Pipes of 114 mm and 0.8 kg drop about 190 mm onto this floor and slide down it at 35 degrees into a robot. Drivers must see them through it.

- Datum: x across from the robot's middle, s up the slope, in mm.
- Pipe's track: x 180 to 303. At the top, catch from x -50.
- 5 mm rivets into tubes beneath: x 114.3 at s 175, 263.9; x 311.2 at s 73.4, 149.6, 352.8; s 390.9 at x 38.1, 88.9, 139.7, 165.1, 304.8.
- 5 mm rivets to wall tabs: x 195 at s 36.5, 53.5, 101.5, 118.5; and (57.9, 316.7), (70, 304.7), (12.3, 361.7), (24.4, 349.7).
- Room: s 0 to 404, x up to 327 (at s 205 a wall clip begins at x 327.3). Below s 125, stay right of x 140.
- One a year.

A clear sheet that takes falling pipes without cracking means polycarbonate. I use 3.175 mm, routed flat with all its holes, because the tubes beneath carry it and it needs no stiffness of its own.

The outline follows the funnel. At the bottom it is a strip from x 152 to 327, a little wider than the pipe's track. From s 145 it steps out to x 101.6 to reach the left tube, and then slants out to x -63.5 at the mouth. The lower edge stops at s 8, and the upper one at s 403.6. Inner corners are rounded by 8 mm or more, so that impacts don't start cracks there.

All 18 holes are 5.1 mm. The four at x 195 lie inside the track, but close to its wall. A round pipe is still some 18 mm above the floor there, so it passes over the rivets.

CAD program (FreeCAD, mm):

```python
"""Funnel floor, drawn upside down: z = 0 is its upper face and z points down; x is as in the brief, y is -s."""

import math
import FreeCAD as App
import Part
from FreeCAD import Vector

INCH = 25.4
GRID, GRID_HOLE = 12.7, 5.1  # hole pattern of the tubes; takes a 5 rivet or an M5 screw
PANEL = 3.175

SPINE_X = 101.6  # from the robot's middle to the middle of a frame tube
SPINE_R = SPINE_X + INCH
RAMP_START = 48
RUNNER_L = 330.2
RAMP_END = RAMP_START + RUNNER_L + INCH
LEG_X = SPINE_R - INCH / 2
INNER_RUNNER_X = 311.15
BACK_LINE = RAMP_END - INCH / 2
FLOOR_RIVETS = [*[(LEG_X, RAMP_START + k * GRID) for k in (10, 17)], *[(INNER_RUNNER_X, RAMP_START + k * GRID) for k in (2, 8, 24)], *[(x, BACK_LINE) for x in (38.1, 88.9, 139.7, 165.1, 304.8)]]  # none in the track of the pipe
FUNNEL_FLOOR = [(152, 8, 8), (327, 8, 8), (327, RAMP_END, 4), (-63.5, RAMP_END, 4), (-63.5, 365, 10), (101.6, 190, 20), (101.6, 145, 6), (152, 145, 8)]
FLOOR_LEFT, THROAT_LEFT = (-50, 402), (172, 183)  # the left wall: (x, along the ramp) at its ends on the floor
THROAT_X = 180
TAB_HOLE = 15
TAB_SPAN = 17


def cornered(corners):
    """A face through corners (x, y, radius)."""
    count, arcs = len(corners), []
    for k, (x, y, radius) in enumerate(corners):
        at = Vector(x, y, 0)
        back, ahead = [(Vector(*corners[(k + step) % count][:2], 0) - at).normalize() for step in (-1, 1)]
        half = back.getAngle(ahead) / 2
        middle = at + (back + ahead).normalize() * (radius / math.sin(half) - radius)
        arcs.append((at + back * (radius / math.tan(half)), middle, at + ahead * (radius / math.tan(half))))
    return joined(arcs)


def joined(arcs):
    """A face of three-point arcs with straight lines between them."""
    edges = []
    for arc, following in zip(arcs, arcs[1:] + arcs[:1]):
        edges.append(Part.Arc(*arc).toShape())
        edges.append(Part.makeLine(arc[2], following[0]))
    return Part.Face(Part.Wire(edges))


def plate(outline, thick, diameter, places):
    """A flat piece on z = 0 with round holes."""
    drills = [Part.makeCylinder(diameter / 2, thick + 2, Vector(x, y, -1)) for x, y in places]
    return outline.extrude(Vector(0, 0, thick)).cut(drills)


def tab_rivets(start, direction, along):
    """The two rivets (x, along the ramp) in the floor leg of a tab, whose seam runs through start."""
    seam = Vector(*direction, 0).normalize()
    inward = Vector(seam.y, -seam.x, 0)
    start = Vector(*start, 0)
    middle = start + seam * ((along - start.y) / seam.y) + inward * TAB_HOLE
    rivets = [middle + seam * x for x in (-TAB_SPAN / 2, TAB_SPAN / 2)]
    return [(at.x, at.y) for at in rivets]


LEFT_SEAM = (FLOOR_LEFT[0] - THROAT_LEFT[0], FLOOR_LEFT[1] - THROAT_LEFT[1])
SEAMS = {
    "Floor tab": (THROAT_LEFT, LEFT_SEAM, [300, 345]),
    "Throat tab": ((THROAT_X, 0), (0, 1), [45, 110]),
}
TAB_RIVETS = [at for start, direction, cuts in SEAMS.values() for cut in cuts for at in tab_rivets(start, direction, cut)]

holes = [(x, -s) for x, s in TAB_RIVETS + FLOOR_RIVETS]

result = plate(cornered([(x, -s, radius) for x, s, radius in FUNNEL_FLOOR]), PANEL, GRID_HOLE, holes)
Part.show(result)
```
